- Closes a cup that holds a coiled 2.1 kg spiral spring, so that cup, spring and arbor can be handled and replaced as one cartridge.
- Datum: the arbor's axis, y rearward (mm).
- Cup: flange of radius 79.5, open from radius 65 inward.
- Spring: its edge lies at y 60 and slides as it winds.
- Rope drum: bolted on behind, its rim and bolt bosses at y 61. The lid has to fit between spring and drum.
- Arbor: Ø27, passes through to y 61.8 and turns relative to the lid.
- Holes shared with the flange, at radius 73.5: M5 bolts at 28, 152, 225 and 315°; 3 mm rivets at 15 and 195°.
- Load: the spring's weight, 21 N, when the cartridge lies on this side. In use the axis is horizontal, and the bolted joint passes 10.8 N m to the drum. If the spring breaks, the fall arrest strikes the cup's plunger with 3300 N at radius 80 mm, and the joint passes 264 N m for a moment.
- Indoors, oil mist; 8,000 a year.

Only 1 mm separates the spring's edge from the drum, and inside the clamped flange the lid carries no working load. A flat disc of 0.38 mm sheet is therefore enough, and it leaves 0.62 mm free beside the coils. Once bolted up, the flange and the drum clamp it all round, so it needs no rim or beads of its own there.

Loose, the cartridge has only the two rivets to hold the lid. Laid on this side, the lid sags under the spring's 21 N until the bench catches it, at most 1.8 mm down, the height of the rivet heads. Carried with this side down, it bends down on both sides of the line through the rivets, about 3.5 mm at the rim (Fa²(3R − a)/6EI, with half the spring's weight, F 10.5 N, at a 35 mm from that line, R 79.5 mm and I 0.60 mm⁴ across the centre hole), and gapes at the flange. With the lid up, the arbor can slide out through the cup's centre hole, which is as wide as the lid's. So carry the cartridge on edge, with its axis level: the spring then rests on the cup's wall, and the arbor stays in.

It is as wide as the flange, 159 mm. The centre hole of 28.5 mm clears the turning arbor by 0.75 mm all round. Two 3.1 mm holes take the rivets that hold the cartridge together before it is bolted to the drum, and four of 5.5 mm pass the M5 bolts. Should the fall arrest make the joint slip, its 264 N m comes to 3590 N at the bolt circle, about 900 N or 63 MPa of shear in each bolt. The bolts pass that from flange to drum, and the lid only lies between.

Galvanised DX51D brings its own protection, so the disc goes from the press to assembly without painting. One stroke pierces and blanks it, which keeps the holes true to each other and to the edge.

The model, in build123d:

```python
"""Spring case lid. Its axis is z here: z = 0 is the face on the drum, at the brief's y 61, and z points forward, to the spring."""

from math import cos, radians, sin
from build123d import *

M5_CLEAR = 5.5
DRUM_R = 79.5
FLANGE_BOLT_R = 73.5
FLANGE_BOLTS, LID_RIVETS = (28, 152, 225, 315), (15, 195)
ARBOR_D = 27
CUP_HOLE = ARBOR_D + 1.5
LID_T = 0.38
SMALL_RIVET_HOLE = 3.1
CUT = Mode.SUBTRACT


def polar(r, angle):
    return r * cos(radians(angle)), r * sin(radians(angle))


CARTRIDGE_HOLES = [(CUP_HOLE, (0, 0)), *[(M5_CLEAR, polar(FLANGE_BOLT_R, a)) for a in FLANGE_BOLTS], *[(SMALL_RIVET_HOLE, polar(FLANGE_BOLT_R, a)) for a in LID_RIVETS]]

with BuildPart() as lid:
    with BuildSketch():
        Circle(DRUM_R)
        for d, centre in CARTRIDGE_HOLES:
            with Locations(centre):
                Circle(d / 2, mode=CUT)
    extrude(amount=LID_T)

result = lid.part
```
